- Air duct between the floating brush head and the dust bin of a robot vacuum.
- Datum: brush axis. Distances run along a line from there, rearward and 30 degrees up; the duct's centre lies 4 mm below it.
- Brush head: window 73.2 × 18.2 mm in a round wall of radius 20.8 to 22.8 mm. The Ø39 mm brush must stay free.
- Chassis wall: 50 to 53 mm, window 76.2 × 21.2 mm.
- Bin: flat face at 54.3 mm, mouth 70 × 15 mm with 3 mm corners. It lifts out and must seal again; only its own weight, 1 to 3 N, holds it down, with soft foam behind it.
- The head swings 6 degrees up and 7 down about a hinge 42 mm straight behind the brush axis.
- Only the head's weight, about 2 N, brings it down.
- 3,000 Pa below the room; dust and grit.
- 300,000 a year.

With only 2 N to move it, the duct must be soft where it bends. I take EPDM of 50 Shore A and put three folds at 28, 36 and 44 mm. The hinge lies at 42 × cos 30° = 36.4 mm along the duct, so the folds are centred on it.

The hinge is also 17 mm below the duct's centre, so at 7 degrees the duct changes length by 17 × tan 7° = 2.1 mm. Folds 3.2 mm deep in a 1.2 mm wall take that up. From the outer folds the wall thickens to nearly 3 mm at the nose's shoulder and at the flange. At the folds the passage narrows to about 67 × 12 mm. Whether the head's weight reaches the lower stop is to be tested.

The long walls alone are too weak for the full suction. A 1.2 mm strip held at both ends of 25 mm, with a modulus of 2.5 MPa, sags by 0.003 × 25⁴ / (384 × 2.5 × 1.2³ / 12) = 8.5 mm. The folds, as ribs across the 70 mm, and the rubber's stretch help, but some 5 mm from above and from below would still nearly shut the 12 mm passage. So two frames of 1.2 mm stainless spring wire, welded shut, 73.6 × 18.6 mm outside with 4.8 mm corners, lie in the grooves inside at 32 and 40 mm. Each carries 8 mm of wall, 0.003 × 8 = 0.024 N/mm, and its long side sags by at most 5 × 0.024 × 72.4⁴ / (384 × 190,000 × 0.102) = 0.4 mm. The rubber between them adds about 8.5 × (8 / 25)⁴ = 0.1 mm, so the sag stays under 1 mm and 10 mm of the passage stay open. The frames are pieces of their own, pushed in from the bin's end; the folds stretch by 13% to let them pass.

The nose, 73 × 18 mm, is bonded into the head, and its end is cut to the tunnel's curve to clear the brush. The nose lifts with the brush, so it needs no further room for a brush lifted by 6 degrees. A cut for that would leave only 0.3 mm of its upper edge in the head's wall instead of 1.7 mm.

The flange at the other end is bonded to the chassis wall, 1.3 mm before the bin's face. A solid flange of 1.5 mm would not seal there, for the bin cannot squeeze it. The 0.2 mm are 13% of its thickness, and on the 320 mm² that the chassis backs they take 0.13 × 2.5 × 320 = 104 N. The bin would only rest on it, and leak wherever the faces are uneven. So the flange is 0.5 mm thick and has a lip all round its mouth, 0.5 mm thick and 3 mm long, which leans outward and reaches 1 mm past the bin's face. Over its 188 mm, 3 × 2.5 × 0.5³ / 12 × 188 / 3³ = 0.5 N bends it back, half the weight of the lightest bin, and the suction presses it on. Bent flat, lip and flange take 1 mm of the 1.3 mm gap.

It is pressed round a core, from which the soft rubber is stripped.

The part in CadQuery (millimetres):

```python
"""Bellows. Drawn along the inlet: a nose and its shoulder that are bonded to the brush housing, folds about the head's pivot, and a flange with a lip that seals against the bin."""

import math
import cadquery as cq

DRAFT = 0.6
INLET_X, INLET_H, INLET_ANGLE, INLET_DROP = (-44, 26), 15, 30, 4  # the inlet rises from the roller's axis
SLOPE_D, BIN_SLOPE_D = 53, 54.3  # the sloping walls of well and bin, along the inlet
FLANGE_T, LIP_T, LIP_GROW, LIP_REACH = 0.5, 0.54, (0.5, 3.7), 1  # thickness of flange and lip along the inlet; the lip's growth at root and tip, and its reach past the bin's face
BELLOWS_GROW, FLANGE_GROW, BELLOWS_WALL, NOSE_D = 3, 4.8, 1.2, (14, 24)  # growth over the bin's mouth; the nose's ends along the inlet
FOLDS, FOLD_DEPTH, FOLD_FLOOR, FOLD_RUN, FOLD_R = (28, 36, 44), 3.2, 1.5, 1, 0.5  # the bellows' folds along the inlet
ROLLER_Z = 19.5
HOUSING_X, TUNNEL_R, HOUSING_WALL, HOUSING_Z = (-90, 73.5), 20.8, 2, 6.5
WINDOW_R = 3  # corners of the bin's mouth
TILT = math.radians(INLET_ANGLE)
SIDE = cq.Plane(origin=(0, 0, 0), xDir=(0, -math.sin(TILT), math.cos(TILT)), normal=(-1, 0, 0))  # across the roller's axis, upright in the head


def lean(height, angle=DRAFT):
    return height * math.tan(math.radians(angle))


def inlet_window(grow, start, end):
    """The bin's mouth, grown all round, from start to end along the inlet."""
    return (
        cq.Workplane("XY", origin=(-sum(INLET_X) / 2, -INLET_DROP, start))
        .rect(INLET_X[1] - INLET_X[0] + 2 * grow, INLET_H + 2 * grow)
        .extrude(end - start)
        .edges("|Z")
        .fillet(WINDOW_R + grow)
    )


def arch(r, foot, flare):
    """An arch about the roller's axis whose legs flare toward foot."""
    drop = foot - ROLLER_Z
    return (
        cq.Workplane(SIDE)
        .workplane(offset=HOUSING_X[0])
        .moveTo(-r, 0)
        .threePointArc((0, r), (r, 0))
        .lineTo(r + flare, drop)
        .lineTo(-r - flare, drop)
        .close()
        .extrude(HOUSING_X[1] - HOUSING_X[0])
    )


def folded(rows):
    """A solid whose skin runs through those places and growths, all round the bin's mouth."""
    first, last = rows[0][0], rows[-1][0]
    points = [(-2, first), *[(row[1], row[0]) for row in rows], (-2, last)]
    profile = cq.Sketch().polygon(points + points[:1])
    for d, grow, *corner in rows:
        if corner:
            profile = profile.reset().vertices(cq.selectors.NearestToPointSelector((grow, d, 0))).fillet(corner[0])
    profile.reset()

    r = WINDOW_R
    left, right = -INLET_X[1], -INLET_X[0]
    low, high = -INLET_DROP - INLET_H / 2, INLET_H / 2 - INLET_DROP
    path = (
        cq.Workplane("XY")
        .moveTo(right, low + r)
        .lineTo(right, high - r)
        .tangentArcPoint((-r, r))
        .lineTo(left + r, high)
        .tangentArcPoint((-r, -r))
        .lineTo(left, low + r)
        .tangentArcPoint((r, -r))
        .lineTo(right - r, low)
        .tangentArcPoint((r, r))
        .close()
    )
    skin = cq.Workplane("XZ", origin=(right, low + r, 0)).placeSketch(profile).sweep(path)
    return skin.union(inlet_window(-2, first, last))


def folds(under=0):
    """Each bend of the folds, so far under their skin: its place along the inlet, its growth over the bin's mouth, and its radius."""
    half, crest = FOLD_FLOOR / 2 + under * math.tan(math.atan2(FOLD_DEPTH, FOLD_RUN) / 2), BELLOWS_GROW - under
    return [(*bend, FOLD_R) for d in FOLDS for bend in ((d - half - FOLD_RUN, crest), (d - half, crest - FOLD_DEPTH), (d + half, crest - FOLD_DEPTH), (d + half + FOLD_RUN, crest))]


def lip_face(grow):
    """How far along the inlet the lip's face lies at that growth."""
    (root, tip), low, high = LIP_GROW, SLOPE_D + FLANGE_T + LIP_T, BIN_SLOPE_D + LIP_REACH
    return low + (high - low) * (grow - root) / (tip - root)


def flange_skin():
    """The flange, and the underside of the lip that leans outward over it; the bore cuts the lip's face."""
    (root, tip), top = LIP_GROW, SLOPE_D + FLANGE_T
    return [(SLOPE_D, FLANGE_GROW), (top, FLANGE_GROW), (top, root, 0.1), (lip_face(tip) - LIP_T, tip), (lip_face(tip + 0.5), tip)]


def bellows_bore():
    (first, crest, _), *_, (last, *_) = bends = folds(BELLOWS_WALL)
    flare = LIP_GROW[1] + 1  # beyond the lip's tip
    return folded([(10, 0.1), (first - 3, 0.1), (first - 1, crest), *bends, (last + 1, crest), (SLOPE_D, 0.1), (lip_face(0.1), 0.1), (lip_face(flare), flare), (SLOPE_D + 30, flare)])


bellows = (
    folded([(NOSE_D[0], BELLOWS_GROW), *folds(), (SLOPE_D, BELLOWS_GROW)])
    .cut(arch(TUNNEL_R + HOUSING_WALL, HOUSING_Z, -lean(ROLLER_Z - HOUSING_Z)))
    .union(inlet_window(1.5, *NOSE_D))
    .union(folded(flange_skin()))
    .cut(bellows_bore())  # two wire frames go into its grooves at 32 and 40 mm
    .cut(arch(TUNNEL_R + 0.3, 0, 0.2))  # the nose lifts with the roller, and needs no more room
)

result = bellows
```
